Five times in each syringe machine, a suction hose of 32 mm bore and up to 46 mm outside diameter has to be joined to a G1/2 threaded port, in a vacuum line at 0.2 bar below the room's pressure. The ports have at least 18 mm of thread and the valves in the line have a 13 mm bore; two ports lie under a 10 mm plate, at the bottom of a 36.6 mm hole, and the hose must end above that plate. The hoses ride on a beam that moves 100 mm up and down, and a snagged one may pull sideways with 50 N; 30 of these parts are needed a year.

Everything about this joint is round but two flats for a spanner, so it is turned from stainless steel 303, which cuts well and needs no coating.

The G1/2 stud is 14 mm long, short enough for the port, with a relief of 18 mm diameter so that the shoulder seats flat. A 13 mm bore runs right through and matches the valves, so the spigot is no tighter than they are.

Above the shoulder a collar of 36 mm diameter and 20 mm height passes the 36.6 mm hole and lifts the hose's end 10 mm clear of the plate. The hose slides over a 40 mm seat of 32 mm diameter, tapered to 30 mm at the tip, and stops at the collar. That length has room for a clip.

A collar round all over would give a spanner nothing to grip, though the thread must be tightened in its sealant. So the collar has two milled flats, 32 mm across, over its upper 10 mm, which stand above the plate. They lie flush with the seat, so a spanner slips down over it, and the hose still stops on the rest of the collar. At the two ports under the plate, the spanner lies on two M5 screw heads, 5 mm high, and grips the upper 5 mm of the flats.

The relief is the weakest section. With 50 N at the tip it sees 50 x 60 / 417 mm³ = 7 MPa.

The model, in OpenSCAD:

```openscad
// Hose spigot.

$fn = 96;
eps = 0.01;

SPIGOT_L = 60;
HOSE_SEAT = 40;
HOSE_BORE = 32;
// for a spanner, across and high; they end at the collar's top, flush with the hose's seat
FLATS = 32;
FLATS_H = 10;
// G1/2 to ISO 228, screwed in with thread sealant
G_HALF = 20.955;
PIPE_STUD = 14;
PIPE_RELIEF = [18, 3];
SPIGOT = [
    [PIPE_RELIEF[0], -PIPE_STUD],
    [G_HALF, 1.5 - PIPE_STUD],
    [G_HALF, -PIPE_RELIEF[1]],
    [PIPE_RELIEF[0], -PIPE_RELIEF[1]],
    [PIPE_RELIEF[0], 0],
    [35, 0],
    [36, 0.5],
    [36, SPIGOT_L - HOSE_SEAT],
    [HOSE_BORE, SPIGOT_L - HOSE_SEAT],
    [HOSE_BORE, SPIGOT_L - 3],
    [30, SPIGOT_L]
];
SPIGOT_BORE = [[13, -PIPE_STUD], [13, SPIGOT_L]];

// A body of revolution about z from [diameter, z] points.
module turned(outside, inside) {
    points = concat(outside, [for (i = [len(inside) - 1 : -1 : 0]) inside[i]]);
    rotate_extrude()
        polygon([for (p = points) [p[0] / 2, p[1]]]);
}

difference() {
    // half a facet round, so that the hose's seat has no corner on the plane of a flat
    rotate([0, 0, 180 / $fn])
        turned(SPIGOT, SPIGOT_BORE);
    for (side = [0, 1])
        mirror([0, side, 0])
            translate([-FLATS, FLATS / 2, SPIGOT_L - HOSE_SEAT - FLATS_H])
                cube([2 * FLATS, FLATS, FLATS_H + eps]);
}
```
